Between the factory and the machine, a motor's power connector needs cover against dirt and knocks that bend its pins. The connector is a threaded round shell, 28.6 mm across and standing 19 mm above its square flange; four screw heads, 5.9 mm across, sit on that flange in a 27 mm square about the shell's axis. The cover goes on and comes off by hand without tools, must not fall off in the carton, and is thrown away once the cable is fitted; 20,000 a year.

A cap that is used once should be a single cheap piece that grips by itself. I mould it in TPE, which stretches over the thread and needs no thread of its own.

The inside is 28.4 mm across, 0.2 mm less than the shell, so it holds by its own stretch. The mouth opens by 0.4 mm a side to start it.

With a 1.3 mm wall the cap is 31 mm across. The screw heads come within 16.1 mm of the axis, so 0.6 mm remains beside each and the cap can reach down to the flange.

A rounded shoulder leads up to a low conical crown, whose inside stands 5 mm above the level of the shell's rim at the middle, so a light knock on top gives before it reaches the pins. The whole cap is 25.8 mm high.

The model, in OpenSCAD:

```openscad
// Power cap.

$fn = 96;

POWER_SHELL = 28.6;
POWER_SHELL_H = 19;
CAP_WALL = 1.3;
CAP_GRIP = 0.2;

function xy(p) = [p.x, p.y];
function unit(v) = v / norm(v);

// The arc of radius r that rounds corner p between its neighbours a and b.
function corner(a, p, b, r) =
    let (
        u = unit(a - p),
        v = unit(b - p),
        half = acos(u * v) / 2,
        centre = p + unit(u + v) * r / sin(half),
        start = p + u * r / tan(half) - centre,
        from = atan2(start.y, start.x),
        sweep = (u.x * v.y - u.y * v.x > 0 ? -1 : 1) * (180 - 2 * half),
        steps = ceil($fn / 4)
    )
    [for (i = [0 : steps]) centre + r * [cos(from + sweep * i / steps), sin(from + sweep * i / steps)]];

// One polygon; a third number at a corner is its radius.
module outline(points) {
    n = len(points);
    polygon([
        for (i = [0 : n - 1])
            each len(points[i]) > 2
                ? corner(xy(points[(i + n - 1) % n]), xy(points[i]), xy(points[(i + 1) % n]), points[i][2])
                : [points[i]]
    ]);
}

// A push-on cap with a round shoulder and a low conical crown.
module cap(shell_d, shell_h, shoulder, crown) {
    r = shell_d / 2 - CAP_GRIP / 2;
    top = shell_h + shoulder * 0.4;
    outside = [
        [r + CAP_WALL, 0],
        [r + CAP_WALL - 0.1, top + CAP_WALL, shoulder + CAP_WALL],
        [1.2, top + crown + CAP_WALL],
        [0.5, top + crown + CAP_WALL + 0.5],
        [0, top + crown + CAP_WALL + 0.5]
    ];
    inside = [
        [0, top + crown],
        [r - 0.1, top, shoulder],
        [r, 0.4],
        [r + 0.4, 0]
    ];
    rotate_extrude() outline(concat(outside, inside));
}

cap(POWER_SHELL, POWER_SHELL_H, 5, 3);
```
